- Presses a microplate sideways against a fixed wall of its nest, so that the plate always lies in the same place. Two clips act on each plate, on neighbouring sides.
- Datum: lower edge of the plate's side at nominal size; x away from the plate, z up.
- Plate: polystyrene, 45 g. The side may lie 0.25 mm either way. Press on the skirt, which is 2.4 mm high.
- The plate is lowered and lifted straight, by hand or robot, with less than 10 N in all. It rubs on both clips and both walls; assume a friction of 0.25.
- Seat: flat at z = 10, from x = 6 to 15, with two M3 threads at x = 11, 18 mm apart.
- Opening for this part: x = -2 to 6, 38 mm long, open down through the nest's floor at z = -4.
- Spills, water, 70% ethanol; 15 to 45 °C.
- 1600 a year.

The clip has to yield to a plate that varies by 0.25 mm and still keep the handling force under 10 N. That calls for a soft spring with a long bend: 0.15 mm strip of 301 stainless, 30 mm wide, laser-cut and bent.

From its screwed foot the strip slopes down and inward, 34° from upright, as a ramp for the descending plate. Its rounded nose, pushed out and down by the plate, touches the skirt about 1.2 mm above the base. Below that it turns away again, so no cut edge scrapes the plate.

Free, the nose stands about 1 mm inside the plate's side, so even the smallest plate is pressed. I estimate 3.6 N at nominal size, still to be tested. The stress at the upper bend is 3.6 × 8.9 / (30 × 0.15² / 6) = 285 MPa, modest for hard-rolled 301.

Force grows with the cube of thickness. Strip of 0.2 mm would press with 8.5 N, and friction on four faces alone would take 4 × 8.5 × 0.25 = 8.5 N.

The part in CadQuery (millimetres):

```python
"""Plate clip."""

import cadquery as cq

NOSE_H = 10
CLIP_W, CLIP_T, CLIP_R, CLIP_HOLES = 30, 0.15, 1.2, [(11, -9), (11, 9)]
CLIP_LINE = [(14.5, NOSE_H + CLIP_T / 2), (4.5, NOSE_H + CLIP_T / 2), (-1.1, 1.7), (1, -2.3)]  # drawn free: the plate bends it 1, for 3.6 N


def side(line, d, r):
    """Points of the line moved d to its left, each left-hand bend (middle radius r) as three arc points."""
    points = [cq.Vector(x, y) for x, y in line]
    steps = [(b - a).normalized() for a, b in zip(points, points[1:])]
    normals = [cq.Vector(-s.y, s.x) for s in steps]
    places = [points[0] + normals[0] * d]
    for p, n, m in zip(points[1:-1], normals, normals[1:]):
        centre = p + (n + m) * (r / (1 + n.dot(m)))
        places += [centre - v * (r - d) for v in (n, (n + m).normalized(), m)]
    places.append(points[-1] + normals[-1] * d)
    return [(p.x, p.y) for p in places]


def strip(line, t, width, r):
    """Sheet of thickness t bent along its middle line, with inner radius r."""
    outer = side(line, -t / 2, r + t / 2)
    inner = side(line, t / 2, r + t / 2)[::-1]
    section = cq.Workplane("XZ").moveTo(*outer[0])
    for start, a, b, c, d, e, f, end in (outer, inner):
        if start != outer[0]:
            section = section.lineTo(*start)
        section = (
            section.lineTo(*a)
            .threePointArc(b, c)
            .lineTo(*d)
            .threePointArc(e, f)
            .lineTo(*end)
        )
    return section.close().extrude(width / 2, both=True)


holes = (
    cq.Workplane("XY", origin=(0, 0, NOSE_H))
    .pushPoints(CLIP_HOLES)
    .circle(3.4 / 2)
    .extrude(1)
)

clip = strip(CLIP_LINE, CLIP_T, CLIP_W, CLIP_R).cut(holes)

result = clip
```
